The left wheel of a floor robot hangs on a swinging gear arm, and this panel closes the underside below the arm's pivot and carries it. Measure from the pivot axis and the arm's inboard face: x outboard, y rearward, z up. The arm has a sleeve 28 mm across from x -12 to 0, and a trunnion 8 across from x 17.5 to 19.9; a hood covers both from above. The hood's screw bosses, for 2.2 mm screws, end at (-37, -14.5, -18), (-37, 14.5, -18) and (25.4, -10.1, -11). The panel's part of the opening in the robot's 2 mm skin spans x -43 to 29.5 and y -20.4 to 20.2; behind it, from x -18 to 20, the opening runs on as the well for wheel and arm. The skin's underside is flat at z -22 and rises 7 mm toward the rim. The arm drops 23 degrees past the rear edge, there at y 13. A carton drop loads the arm with 70 N. 100,000 a year.

The panel is at once skin and lower bearing. Splitting the bearings from the hood lets the arm be laid in, and both halves come out of simple moulds. ABS matches the robot's skin, and the arm only swings now and then, so no bush is needed.

The skin is 2 mm thick and follows the underside, with 0.25 mm of play in the opening. Two upright ribs form the saddles. The inboard one, 2.4 mm thick, cradles about 100 degrees of the sleeve; the outboard one holds the lower half of the trunnion with 0.25 mm of play on the diameter. Both stand across the pivot, so the arm's 70 N goes straight down into the skin.

Alone, the skin would be too weak to carry that load on to the screws, which stand 62.4 mm apart along x. Motor and wheel hang at the sleeve; with all 70 N on its saddle the skin bends under 70 x 29.2 x 33.2 / 62.4 = 1090 N mm. Its section, 33 mm wide and 2 thick, has 22 mm³, which would make 49 MPa, where ABS yields at 40 or so, and it would sag about 7 mm. So three ribs stand on its inside, 1.2 mm thick and 5 high, at y -12, -6 and 0, from x -35, where the front one grows out of a screw boss, to the outboard saddle at x 18. With them, and less their draft, the section has 41 mm³, which makes 1090 / 41 = 27 MPa, and the sag is about 1 mm. Their tops stay level at z -15 where the skin rises toward the rim, so they pass 1 mm below the sleeve and clear the gear arm outboard of it.

The three screws enter from below through bosses 7.6 mm across, with 2 mm left under each head. Along the rear edge, where the dropped arm passes, a bevel takes the inside of the skin down to about 1.2 mm.

The part in build123d (millimetres):

```python
"""Left wheel panel, placed as in the robot: the origin is the robot's centre on the floor, and the brief's datum lies at x 110, y -18.5, z 31.
The pan is the robot's lower shell, whose skin the panel continues."""

import functools
from build123d import *

def both(*points):
    """The places on the left, then their mirror images."""
    return [(side * x, y) for side in (1, -1) for x, y in points]


WALL = 2  # pan, shell and housings
DRAFT = 0.6
PLAY = 0.25  # between mouldings
SMALL_CLEAR = 2.5
BODY_R = 151  # behind the bumper
FLOOR_Z = 9  # ground clearance
FLAT_FRONT_R, RAMP_R, FLAT_REAR_R = 121, 137, 130  # where the flat bottom and the front ramp end
LEDGE_R = 144.5  # the bumper's strip slides under it
LEDGE_Z = 16
REAR_EDGE_Z = 18  # top of the rear ramp
SHOULDER = [(136.5, -5), (151, 2)]  # the step behind the bumper's end
FACET = [(117, -30), (129.5, -4.5)]  # foot of the facet between the two ramps
DISH_AT, DISH_R, DISH_FLAT_R, DISH_BLEND = (93, -66), 34, 18, 3  # side brush dishes
DISH_Z = 18
PANEL = [(67, -38.9), (126.2, -38.9), (129.4, -31), (137.3, -33), (139.5, -28), (137.3, -21), (131, -19), (131, -5.5), (92, -5.5), (92, 1.7), (67, 1.7)]
WHEEL_WELL = [(130, -5.5), (130, 50.3), (112.3, 50.3), (112.3, 70.5), (92, 70.5)]
ARM_X = 110  # inboard face of the gear arm
PANEL_SCREWS = [(73, -33), (73, -4), (135.4, -28.6)]
PIVOT = (-18.5, 31)
SLEEVE_D, TRUNNION_D = 28, 8  # the arm's two journals
PANEL_BOSS_Z = (FLOOR_Z + 4, FLOOR_Z + 4, LEDGE_Z + 4)


def rect(x0, x1, y0, y1, radius=0):
    with BuildSketch() as sketch:
        with Locations(((x0 + x1) / 2, (y0 + y1) / 2)):
            if radius:
                RectangleRounded(abs(x1 - x0), abs(y1 - y0), radius)
            else:
                Rectangle(abs(x1 - x0), abs(y1 - y0))
    return sketch.sketch


def discs(points, diameter):
    with BuildSketch() as sketch:
        with Locations(*points):
            Circle(diameter / 2)
    return sketch.sketch


def poly(points, grow=0, radius=0):
    area = sum(a[0] * b[1] - a[1] * b[0] for a, b in zip(points, [*points[1:], points[0]]))
    with BuildSketch() as sketch:
        Polygon(*(points if area > 0 else points[::-1]), align=None)
        if grow:
            offset(amount=grow, kind=Kind.INTERSECTION)
        if radius:
            fillet(sketch.vertices(), radius)
    return sketch.sketch


def drafted(sketch, z0, z1, draft=DRAFT):
    """The sketch at z0, drawn out to z1; it narrows on the way by the draft."""
    solids = []
    for face in sketch.faces():
        solid = Solid.extrude(face.moved(Location((0, 0, z0))), (0, 0, z1 - z0))
        if draft:
            walls = [wall for wall in solid.faces() if abs(wall.normal_at().Z) < 0.1]
            solid = solid.draft(walls, Plane((0, 0, z0), z_dir=(0, 0, z1 - z0)), draft)
        solids.append(solid)
    return solids[0] if len(solids) == 1 else Compound(solids)


def crosswise(sketch, x0, x1, draft=0):
    """A sketch in y and z, drawn out along x."""
    return drafted(sketch, x0, x1, draft).moved(Location(Plane.YZ))


def turned(profile):
    """A profile in radius and z, revolved about z."""
    return Solid.revolve(profile.face().moved(Location(Plane.XZ)), 360, Axis.Z)


def pad(sketch, z0, z1, draft=DRAFT):
    add(drafted(sketch, z0, z1, draft))


def pocket(sketch, z0, z1, draft=DRAFT):
    add(drafted(sketch, z0, z1, draft), mode=Mode.SUBTRACT)


def holes(points, diameter, z0, z1, draft=0):
    pocket(discs(points, diameter), z0, z1, draft)


def rear_zone(inset=0):
    (x0, y0), (x1, y1) = SHOULDER
    far = (x0 + 2 * (x1 - x0), y0 + 2 * (y1 - y0))
    return poly([(x0, y0), far, (far[0], 170), (-far[0], 170), (-far[0], far[1]), (-x0, y0)], -inset)


@functools.cache
def belly(inset=0):
    """All that lies above the pan's underside, or above a face that far inside it."""
    low, ledge, top, back = FLOOR_Z + inset, LEDGE_Z + inset, 80, inset / 4
    rise = (REAR_EDGE_Z - FLOOR_Z) / (BODY_R - FLAT_REAR_R)
    (x0, y0), (x1, y1) = FACET
    bowl = ((DISH_R - DISH_FLAT_R) ** 2 + (DISH_Z - FLOOR_Z) ** 2) / (2 * (DISH_Z - FLOOR_Z))
    with BuildSketch() as dish:
        add(rect(0, DISH_FLAT_R + bowl + inset, DISH_Z - bowl - 5, DISH_Z + inset))
        fillet(dish.vertices().group_by(Axis.Y)[-1].sort_by(Axis.X)[-1], bowl + inset)
    with BuildPart() as rear:
        add(turned(poly([(0, low), (FLAT_REAR_R - back, low), (FLAT_REAR_R - back + 26, low + 26 * rise), (FLAT_REAR_R - back + 26, top), (0, top)])))
        add(drafted(rear_zone(inset), FLOOR_Z, top + 1, -DRAFT), mode=Mode.INTERSECT)
    with BuildPart() as body:
        add(turned(poly([(0, low), (FLAT_FRONT_R - back, low), (RAMP_R - back, ledge), (LEDGE_R + 0.5, ledge), (LEDGE_R + 0.5, top), (0, top)])))
        add(rear.part)
        add(Solid.make_loft([poly([(x0 + out, y0), (x1 + out, y1 + inset), (-x1 - out, y1 + inset), (-x0 - out, y0)]).face().outer_wire().moved(Location((0, 0, z))) for out, z in ((-back, low), (7 - back, ledge + 0.5))], True))
        with Locations(*(Location(at, 90) for at in both(DISH_AT))):
            add(turned(dish.sketch), mode=Mode.SUBTRACT)
        if not inset:
            fillet([edge for face in body.faces().filter_by(GeomType.REVOLUTION) for edge in face.edges() if edge.bounding_box().max.Z < DISH_Z - 0.5], DISH_BLEND)
    return body.part


@functools.cache
def make_left_wheel_panel():
    """The lower half of a wheel module: a piece of the pan's skin that carries the arm's two saddles."""
    outer, rear = WHEEL_WELL[0]
    with BuildPart() as skin:
        pad(poly(PANEL, -PLAY), 0, 40, 0)
        add(belly(), mode=Mode.INTERSECT)
        add(belly(WALL), mode=Mode.SUBTRACT)
    with BuildPart() as panel:
        pad(rect(ARM_X - 9, ARM_X - 6.6, PIVOT[0] - 12.3, PIVOT[0] + 12.3), FLOOR_Z + 0.5, PIVOT[1] - 9)
        pad(rect(outer - 2.2, outer + 0.1, PIVOT[0] - 6, PIVOT[0] + 6), FLOOR_Z + 0.5, PIVOT[1] - 0.2)
        for y in (PIVOT[0] - 12, PIVOT[0] - 6, PIVOT[0]):  # ribs carry the arm's load on to the screws, and pass 1 below the sleeve
            pad(rect(ARM_X - 35, outer - 1, y - 0.6, y + 0.6), FLOOR_Z + 0.5, PIVOT[1] - SLEEVE_D / 2 - 1)
        add(crosswise(discs([PIVOT], SLEEVE_D), ARM_X - 12, ARM_X), mode=Mode.SUBTRACT)
        add(crosswise(discs([PIVOT], TRUNNION_D + PLAY), outer - 3, outer + 1), mode=Mode.SUBTRACT)
        for at, top in zip(PANEL_SCREWS, PANEL_BOSS_Z):
            pad(discs([at], 7.6) & poly(PANEL, -PLAY - 0.2), FLOOR_Z + 0.5, top)
        add(belly(WALL / 2), mode=Mode.INTERSECT)
        add(skin.part)
        add(crosswise(poly([(rear, FLOOR_Z + 1), (rear, FLOOR_Z + 4), (rear - 4.5, FLOOR_Z + 4)]), ARM_X - 1.2, outer - 1.5), mode=Mode.SUBTRACT)  # it clears the dropped arm
        for at, top in zip(PANEL_SCREWS, PANEL_BOSS_Z):
            holes([at], 4.6, FLOOR_Z - 1, top - WALL)
            holes([at], SMALL_CLEAR, top - WALL, top)
    return panel.part


result = make_left_wheel_panel()
```
